Each side of a robot's wrist fork has an opening through which its gears are fitted. We need a cover for it that also holds the outermost bearing of the shaft inside. It's the same part on both sides: two per robot, 3,000 a year.

Datum: the fork's side face. The opening is 64 mm across, with four M3 threads on a 73 mm circle and a flat of 88 mm round it. The bearing is 26 mm outside and 8 mm wide, and reaches from 2 mm below the face to 6 mm above it. A shim of 19 × 26 mm, about 0.5 mm thick, goes behind it to set the gear mesh. The shaft turns and ends 1 mm short of the bearing's outer side.

The gear pushes the bearing outward with up to about 1 kN. The wrist works close to fixtures and spatter, so keep the outside smooth.

The outward push of 1 kN is only 250 N for each M3 screw, so the cap can be light. I turn it from 6061-T6 bar. All its functions are round and on one axis, and a single clamping keeps the pilot and the bearing seat true to each other.

A 63.95 mm pilot, 2 mm long, centres it in the fork. The bearing seat is 26 mm across and 8.5 mm deep, for bearing and shim. Behind it a 20 mm relief, 1 mm deep, keeps the shim's load on the outer ring and clear of whatever turns.

The floor over the bearing is 5.5 mm thick. Outside, a 4 mm rim of 82 mm carries four countersunk screws, and a cone rises from it to a round button, 3 mm high, whose flat top is 13 mm over the fork's face. That leaves little for a fixture to catch. Paint covers the outside.

The part in FreeCAD (millimetres):

```python
"""Wrist cap. z points outward from the wrist's centre, so the fork's side face lies at z = 58."""

import FreeCAD as App
import Part
from FreeCAD import Vector
from math import cos, radians, sin


def polar(radius, angle, centre=(0, 0)):
    return centre[0] + radius * cos(radians(angle)), centre[1] + radius * sin(radians(angle))


def ring_of(d, count, start=0, centre=(0, 0)):
    return [polar(d / 2, start + 360 * k / count, centre) for k in range(count)]


LEAD_IN = 0.5
PILOT = 0.05  # a spigot is this much under its register
SHIM = 0.5  # picked at assembly, in steps of 0.025, for a light preload or to set a mesh
BEARING_OUTSIDE = 26  # 6000
FORK_SIDE = 58
CAP_SCREWS = ring_of(73, 4, 45)


def revolved(profile):
    points = [Vector(r, 0, z) for r, z in profile]
    face = Part.Face(Part.makePolygon(points + points[:1]))
    return face.revolve(Vector(0, 0, 0), Vector(0, 0, 1), 360)


spigot = (64 - PILOT) / 2
seat = BEARING_OUTSIDE / 2
shoulder = 64 + SHIM

outside = [
    (spigot - LEAD_IN, 56),
    (spigot, 56 + LEAD_IN),
    (spigot, FORK_SIDE),
    (41 - LEAD_IN, FORK_SIDE),
    (41, FORK_SIDE + LEAD_IN),
    (41, 62 - LEAD_IN),
    (41 - LEAD_IN, 62),
    (32, 62),
    (17, 68),
    (13, 68),
    (13, 71 - LEAD_IN),
    (13 - LEAD_IN, 71),
]
# The inside, from the axis down to the mouth of the bearing's seat
inside = [
    (0, 71),
    (0, 65.5),
    (10, 65.5),
    (10, shoulder + 0.3),
    (10.3, shoulder),
    (seat, shoulder),
    (seat, 56 + LEAD_IN),
    (seat + LEAD_IN, 56),
]
piece = revolved(outside + inside)

# Countersunk holes for the cap's screws
r = 3.4 / 2
tool = revolved([(0, 62), (2 * r, 62), (r, 62 - r), (r, FORK_SIDE - 1), (0, FORK_SIDE - 1)])
for x, y in CAP_SCREWS:
    piece = piece.cut(tool.translated(Vector(x, y, 0)))

result = piece
Part.show(result)
```
